A racing quadcopter stands 30 degrees nose down on the guards of its two front arms and this leg, which hangs from a 2.5 mm plate just ahead of the battery; an identical one hangs under the tail, so 1,200 are needed a year. Taking the plate's underside and the plane on the battery's side of the leg as datum, two 3.2 mm holes for screws from above lie 10.5 mm ahead of that plane and 8.7 mm to each side of the middle, the battery and its strap reach 36 mm down behind it, and the floor is 43 mm down at the plane and 0.58 mm nearer for each millimetre ahead. A hard landing pushes with 200 N, square to the floor.

At 1,200 a year one mould pays, and PA6 is tough enough to be landed on. The leg is a hollow box that tapers from 12 x 16 mm at the plate, with 1.6 mm walls and a 2.5 mm sole. The sole is cut at 30 degrees, so it lies flat on the floor.

The push splits into 173 N along the leg and 100 N aft. At a lever of about 40 mm the latter gives 4,000 N mm at the root, and the former, 4 mm behind the root's middle, adds 700 N mm. On a section modulus of 275 mm³, with the box's corners rounded to 3 mm, that is 17 MPa, plus 2 MPa of compression.

The aft push also tries to pull the front of the foot off the plate, with about 150 N on each screw. So the two ears are 10.5 mm deep, and a 2.9 mm self-tapping screw of 9.5 mm reaches 7 mm into its 2.3 mm hole. The back face stays almost square to the plate, with only 1 degree of draft, and clears the battery. The hollow opens at the root, so one core forms it and both screw holes.

The part in build123d (millimetres):

```python
"""Foot. Hangs from z = 0."""

from math import radians, tan
from build123d import *

REST_ANGLE = 30  # nose down, on the front guards and the front foot
LEAD_IN = 0.4
DRAFT, PIN_DRAFT = 1, 0.6  # of the moulded guards and feet
ARM_T = 5
BOTTOM_T = 2.5
BELLY_Z = -ARM_T - BOTTOM_T
BATTERY_FRONT = -15
STRAP_T = 1.2
STRAP_PLAY = 0.6
FOOT_Y = (BATTERY_FRONT - STRAP_T - STRAP_PLAY, 42.5)  # the tail foot
FOOT_ROOT, FOOT_TIP, FOOT_H, FOOT_R, SOLE_R = (12, 16), (10, 6.5), 44, 3, 1.5  # the leg stands square to the plate, clear of the pack
FOOT_WALL, SOLE_T = 1.6, 2.5
FOOT_SCREW = (8.7, -10.5)
FOOT_EAR_D = 6
FOOT_EAR_H = 10.5
TAPPING_PILOT = 2.3
LIFT = 52.1  # the guards' leading corners and the front foot's sole stand on the floor
CRAFT = Pos(0, 0, LIFT) * Rot(REST_ANGLE, 0, 0)
FEET = [Pos(0, y, BELLY_Z) for y in FOOT_Y]


def outline(points, radius=0):
    """A closed polygon with all corners rounded."""
    with BuildSketch(mode=Mode.PRIVATE) as shape:
        Polygon(*points, align=None)
        if radius:
            fillet(shape.vertices(), radius)
    return shape.sketch


def turned(profile):
    """Half a section, as (radius, z), ready to revolve about z."""
    return Plane.XZ * outline(profile)


def foot_holes(y=0):
    return [(side * FOOT_SCREW[0], y + FOOT_SCREW[1]) for side in (1, -1)]


def foot_leg(wall=0, sole=0):
    """The leg, or the hollow inside such walls; the floor cuts it off under the craft at rest."""
    with BuildPart(mode=Mode.PRIVATE) as leg:
        for (width, length), depth in ((FOOT_ROOT, 0), (FOOT_TIP, FOOT_H)):
            with BuildSketch(Plane.XY.offset(-depth)):
                with Locations((0, -length / 2 - depth * tan(radians(DRAFT)))):
                    RectangleRounded(width - 2 * wall, length - 2 * wall, FOOT_R - wall)
        loft(ruled=True)
        split(bisect_by=Plane((CRAFT * FEET[0]).inverse()).offset(sole))
    return leg.part


def foot_pilot():
    """The cored hole of a self-tapping screw."""
    r, taper = TAPPING_PILOT / 2, FOOT_EAR_H / 2 * tan(radians(PIN_DRAFT))
    with BuildPart(mode=Mode.PRIVATE) as pilot:
        revolve(turned([(0, 0), (r + taper + LEAD_IN, 0), (r + taper, -LEAD_IN), (r - taper, -FOOT_EAR_H), (0, -FOOT_EAR_H)]))
    return pilot.part


with BuildPart() as foot:
    add(foot_leg())
    fillet(foot.faces().sort_by(Axis.Z)[0].edges(), SOLE_R)
    with BuildSketch():
        with Locations((0, FOOT_SCREW[1])):
            SlotCenterToCenter(2 * FOOT_SCREW[0], FOOT_EAR_D)
    extrude(amount=-FOOT_EAR_H, taper=DRAFT)
    add(foot_leg(FOOT_WALL, SOLE_T), mode=Mode.SUBTRACT)
    with Locations(*foot_holes()):
        add(foot_pilot(), mode=Mode.SUBTRACT)

result = foot.part
```
